- Holds two cable leads where they enter a motor's connector box, so that a tug never reaches the wires inside.
- Leads: 7 mm round, soft jackets, lying side by side on the box's floor, 13 mm apart.
- Datum: the floor, midway between the leads; x along them.
- The floor has one M2.5 thread at the datum, 5 mm deep.
- Room under the lid: 10.2 high, 33 across, and 4.3 mm from the datum toward the entry. Toward the inside the jackets end at 8 mm.
- It is tightened once, and must not cut the jackets.
- One per motor, 400 a year.

One screw between two soft leads calls for a stiff bridge, so the clamp is milled from 6061: 26 wide, 9.5 high and 7.5 thick, which fits under the lid.

Each lead lies in an arched notch, 7.2 wide and 6.4 high, that presses the 7 mm jacket lightly. In the middle of the notch a rib 2.5 mm thick narrows it to 6.4 x 5.6. That opening is 31.4 mm² against the lead's 38.5, so the jacket is squeezed to 82 % there and bulges on both sides of the rib. A pull then has to drag the bulge through, which holds better than friction on a plain notch.

The screw's head sinks 4 mm into the top, clear of the lid, and an M2.5 x 10 still reaches 4.5 mm into the floor. The clamp is tumbled afterwards, so that no edge cuts a jacket.

CAD program (OpenSCAD, mm):

```openscad
// Cable clamp.
//
// Here x runs across the leads, y up from the floor and z along the leads, from one face of the clamp; the brief's datum is at z = 3.75.

$fn = 96;
eps = 0.01;

LEAD_PITCH = 13;
CLAMP_W = 26;
CLAMP_H = 9.5;
CLAMP_T = 7.5;
CLAMP_SINK = 4;
// wide, high; the rib in each notch leaves 82 % of a lead's section
CLAMP_NOTCH = [7.2, 6.4];
CLAMP_RIB = [6.4, 5.6];
CLAMP_RIB_T = 2.5;
// diameters for an M2.5 screw
CLEAR = 2.9;
SINK = 5;

module clamp_outline(size) {
    width = size[0];
    height = size[1];
    difference() {
        translate([-CLAMP_W / 2, 0])
            square([CLAMP_W, CLAMP_H]);
        for (x = [-LEAD_PITCH / 2, LEAD_PITCH / 2])
            hull()
                for (y = [-1, 1])
                    translate([x, y * (height - width / 2)])
                        circle(d = width);
    }
}

module counterbore_hole() {
    translate([0, 0, -CLAMP_H - eps])
        cylinder(d = CLEAR, h = CLAMP_H + 2 * eps);
    translate([0, 0, -CLAMP_SINK])
        cylinder(d = SINK, h = CLAMP_SINK + eps);
}

module clamp() {
    difference() {
        union() {
            linear_extrude(CLAMP_T)
                clamp_outline(CLAMP_NOTCH);
            translate([0, 0, (CLAMP_T - CLAMP_RIB_T) / 2])
                linear_extrude(CLAMP_RIB_T)
                    clamp_outline(CLAMP_RIB);
        }
        translate([0, CLAMP_H, CLAMP_T / 2])
            rotate([-90, 0, 0])
                counterbore_hole();
    }
}

clamp();
```
